- Carries one gear shaft of a robot's wrist, so that shaft, bearings and mitre gear go in as a unit. Four in each robot, 6,000 a year.
- Datum: the apex of the mitre gear's cone, z outward along the shaft.
- Housing: 90 mm bore, in all four places at least from z = 116 to a face at 128, with four M6 on 107 mm. An O-ring of 85 × 3 mm seals the bore.
- Shaft: 30 mm, in two ball bearings 30 × 55 × 13 with C4 clearance at z = 60 and 120, with a spacer between them. A 0.5 mm shim ring outside the outer bearing sets the gear's backlash. A seal 30 × 47 × 7 closes the outer end.
- The gear is 72 mm across and ends at z = 60.
- One of the four also carries a thin bearing of 90 mm bore at z = 99 to 112, held by retaining compound, and a seal runs on it at z = 90 to 98. Both already sit in the wrist's swing head when the cartridge slides in, gear first.
- Peak tooth force about 0.9 kN; oil inside.

All diameters share one axis, so the cartridge is turned from bar. 7075 is strong and light, which matters at the end of an arm. Hard anodising gives the 90 mm outside a surface on which a seal can run.

The sleeve reaches from z = 60 to 143. That puts the bearings' middles 60 mm apart, and the first one directly behind the gear. The bearing bore is 54.97 mm, slightly tight, because aluminium grows more than the steel rings when warm.

At the outer end a lip of 43 mm bore holds the shim and the outer bearing; beyond it lies the seal's seat. The O-ring groove at z = 118 to 122 falls within the housing's bore.

A flange of 124 mm, 15 thick, takes four M6 with sunk heads. The 72 mm gear passes the 90 mm bore, so the unit comes out with its backlash still set. The one in the thin bearing is the exception: its bond must be broken first.

The inner end is a cone at 20° to the axis, from 85 mm up to the full diameter, 7 mm long. It opens the lip of the seal that runs on the 90 mm outside. The free lip measures about 88 mm; a plain 0.8 mm chamfer would start at 88.4 mm and catch it.

CAD program (build123d, mm):

```python
"""Cartridge."""

import math
from typing import NamedTuple
from build123d import *

FRONT = (1, 0, 0)
LEFT = (0, 1, 0)
UP = (0, 0, 1)
PITCH = {3: 0.5, 4: 0.7, 5: 0.8, 6: 1, 8: 1.25, 10: 1.5, 12: 1.75, 16: 2, 20: 2.5, 24: 3}  # ISO 261 coarse
LEAD_IN = 0.8  # chamfer at seats and shaft ends
SEAT_PRESS = 0.0006  # the share by which a bearing seat in aluminium is bored under size; it grips up to 70 degrees C, and C4 clearance takes it when cold
SLIP = 0.04  # how far spigots are under their nominal size; the registers that centre gears are H7


def facing(way, x=0, y=0, z=0, turn=0):
    """The plane through a point that looks the given way, turned about its normal."""
    across = Vector(LEFT if way[0] else FRONT).rotate(Axis((0, 0, 0), way), turn)
    return Plane((x, y, z), across, way)


def polar(radius, angle):
    return radius * math.cos(math.radians(angle)), radius * math.sin(math.radians(angle))


def bolt_circle(d, count, start=0):
    return [polar(d / 2, start + 360 * k / count) for k in range(count)]


class Holes(NamedTuple):
    """A pattern of equal holes. kind: drill, tap, ream or flat (a spot face); counterbore: diameter, depth; pitch: of a fine thread."""
    face: Plane
    spots: list
    d: float
    depth: float
    kind: str = "drill"
    counterbore: tuple = (0, 0)
    pitch: float = 0


def seat_size(bearing):
    return round(bearing[1] * (1 - SEAT_PRESS), 2)


SEAL_LEAD = (2.5, 7)  # a 20 degree cone opens the lip of a shaft seal: radial, along
SHAFT_D = 30
CARTRIDGE_D, CARTRIDGE_FLANGE_D, CARTRIDGE_Z = 90, 124, (60, 128, 143)
SHAFT_BEARING = (30, 55, 13)
OUTER_BEARING_Z = 120
SHIM, CARTRIDGE_LIP_D, SHAFT_SEAL = (45, 55, 0.5), 43, (SHAFT_D, 47, 7)  # the shim is chosen to set the backlash of the mitre gears
CARTRIDGE_RING, CARTRIDGE_GROOVE_Z = (85, 3), (118, 122)
CARTRIDGE_HOLES = Holes(facing(UP, z=CARTRIDGE_Z[2]), bolt_circle(107, 4), 6.6, 16, counterbore=(11, 7))


def outline(points):
    """A face through corners (u, v) or (u, v, radius)."""
    face = Face(Wire.make_polygon([p[:2] for p in points]))
    for u, v, radius in (p for p in points if len(p) > 2):
        face = face.fillet_2d(radius, [face.vertices().sort_by_distance((u, v, 0))[0]])
    return face if face.normal_at().Z > 0 else -face


def turned(profile, at=Plane.XY):
    """A profile of (radius, height) revolved about the normal of a plane."""
    return at * Solid.revolve(Plane.XZ * outline(profile), 360, Axis.Z)


def chamfered(profile, *which, size=LEAD_IN):
    """The profile with the corners of these numbers broken."""
    points = []
    for k, corner in enumerate(profile):
        beside = (profile[k - 1], profile[(k + 1) % len(profile)])
        points += [tuple(Vector(corner) + (Vector(p[:2]) - Vector(corner)).normalized() * size)[:2] for p in beside] if k in which else [corner]
    return points


def pilot(holes):
    """Diameter and depth of the drill that goes first."""
    if holes.kind == "tap":
        pitch = holes.pitch or PITCH[holes.d]
        return round(holes.d - pitch, 1), holes.depth + 2 * pitch
    if holes.kind == "ream":
        return holes.d - (0.5 if holes.d > 13 else 0.2), holes.depth + 1
    return holes.d, holes.depth


def drilled(*patterns):
    """The metal that patterns of holes take away."""
    cutters = []
    for holes in patterns:
        steps = [step for step in dict.fromkeys([holes.counterbore, (holes.d, holes.depth), pilot(holes)]) if step[0]]
        profile, top = [(0, 1)], 1
        for d, depth in steps:
            profile += [(d / 2, top), (d / 2, -depth)]
            top = -depth
        hole = turned([*profile, (0, top - 0.3 * steps[-1][0])])
        cutters += [holes.face.location * Pos(spot) * hole for spot in holes.spots]
    return cutters


def cartridge_profile():
    (start, seat, end), r, bore_r, lip = CARTRIDGE_Z, (CARTRIDGE_D - SLIP) / 2, seat_size(SHAFT_BEARING) / 2, OUTER_BEARING_Z + SHAFT_BEARING[2] + SHIM[2]
    (low, high), groove_r, seal_r, floor = CARTRIDGE_GROOVE_Z, CARTRIDGE_RING[0] / 2, SHAFT_SEAL[1] / 2, end - SHAFT_SEAL[2]
    return chamfered([(bore_r, start), (r - SEAL_LEAD[0], start), (r, start + SEAL_LEAD[1]), (r, low), (groove_r, low), (groove_r, high), (r, high), (r, seat), (CARTRIDGE_FLANGE_D / 2, seat), (CARTRIDGE_FLANGE_D / 2, end),
                      (seal_r, end), (seal_r, floor), (CARTRIDGE_LIP_D / 2, floor), (CARTRIDGE_LIP_D / 2, lip), (bore_r, lip)], 0, 9, 10)


with BuildPart() as cartridge:
    revolve(Plane.XZ * outline(cartridge_profile()), Axis.Z)
    add(drilled(CARTRIDGE_HOLES), mode=Mode.SUBTRACT)

result = cartridge.part
```
